- Job: close the gap between a robot's base and torso behind its lidar, and carry the belly plate. One per robot, 200 a year.
- Datum: floor under the neck; x left, y back, z up, in mm.
- Below: four 7 mm hexagon standoffs with M4 threads, tops at z 244, at (±92, -19) and (±98, 78). The deck's top lies at z 242, and its front half, which ends at y 80, slides 5 back underneath. Its opening is 224 across, with a straight front edge at y -29, and runs on round the lidar. Up to the end of the front half it stays 208 wide, which lets the rear standoffs through; at x 0 a notch 20 wide runs back to y 138 for the handle.
- Above: belly plate, underside at z 273, held by M4 screws through this part.
- In front: lidar, 76 across at (0, -70), which needs a free view forward and a dark background.
- Behind: a hexagonal stay, 19 across flats, leaves at x 70, z 257.
- A 3 mm steel handle stands up inside at x 0, leaves backwards between z 250 and 260, and swings 20 back.
- Load: belly plate and a small camera. The plate also steadies the foot of the torso's front shell, which hangs on the frame.

This is a light ring with many local features, needed 200 times a year, so I print it in black resin. The colour gives the lidar its dark background without paint.

It is a 3 mm wall on a 254 circle, 15 mm outside the deck's round opening, and 30 high, from z 243 to 273. That leaves 1 mm over the sliding deck. The front is cut straight at y -28, which keeps 4 mm from the lidar.

Four 16 mm bosses carry the screws in 4.5 mm holes. Seats 1 mm deep drop over the standoffs and locate the ring. The two rear bosses stand about 6 mm outside the wall, because their standoffs lie almost on the circle.

The stay passes through a notch that leaves a 2.5 mm strip below, so the ring stays closed there. The handle's slot is 5 wide and open at the bottom, since the upright swings through the wall's line.

CAD program (build123d, mm):

```python
"""Waist collar. Its underside lies on z = 0, which is 243 over the floor; x and y are the robot's."""

from build123d import *

WALL = 3  # of this ring, and of the base's shells
CLEAR = {3: 3.4, 4: 4.5, 5: 5.5, 6: 6.6}  # clearance holes
LEDGE_Z = 222
DECK_RISE = 20
DECK_Z = LEDGE_Z + DECK_RISE
HANDLE_Z = (250, 260, 272)
PLATE = 3
TOP_Z = LEDGE_Z - WALL  # the standoffs stand at this height
DECK_POSTS, DECK_POST_L = [(92, -19), (98, 78)], 25  # they stand in the deck's opening, and carry waist collar and belly plate
TORSO_Z = (273, 807)
COLLAR_D, COLLAR_FRONT, COLLAR_Z, COLLAR_BOSS = 254, -28, DECK_Z + 1, 16  # black wall in the lidar gap; the deck slides under it
POST_X = 70
STAY_ROOM = 24
BACK = (0, 1, 0)
SIDES = (1, -1)
STANDING = (Align.CENTER, Align.CENTER, Align.MIN)


def both(points):
    return [(side * x, y) for side in SIDES for x, y in points]


def holes(places, diameter, depth=None):
    """Holes in the piece being built, so deep to both sides of each place."""
    with Locations(*places):
        Hole(diameter / 2, depth)


height = TORSO_Z[0] - COLLAR_Z
with BuildPart() as collar:
    with BuildSketch():
        with Locations(Rot(0, 0, -90)):
            Circle(COLLAR_D / 2)
        split(bisect_by=Plane((0, COLLAR_FRONT, 0), z_dir=BACK))
        offset(amount=-WALL, kind=Kind.INTERSECTION, mode=Mode.SUBTRACT)
        with Locations(*both(DECK_POSTS)):
            Circle(COLLAR_BOSS / 2)
    extrude(amount=height)
    holes(both(DECK_POSTS), CLEAR[4])
    holes(both(DECK_POSTS), 8.6, TOP_Z + DECK_POST_L - COLLAR_Z)  # seats on the standoffs
    with Locations((POST_X - 6, COLLAR_D / 2 - 20, 2.5)):  # notch for the lower stay
        Box(STAY_ROOM + 12, 40, height, align=STANDING, mode=Mode.SUBTRACT)
    with Locations((0, COLLAR_D / 2)):  # slot for the release handle
        Box(PLATE + 2, 4 * WALL, HANDLE_Z[1] + 2 - COLLAR_Z, align=STANDING, mode=Mode.SUBTRACT)

result = collar.part
```
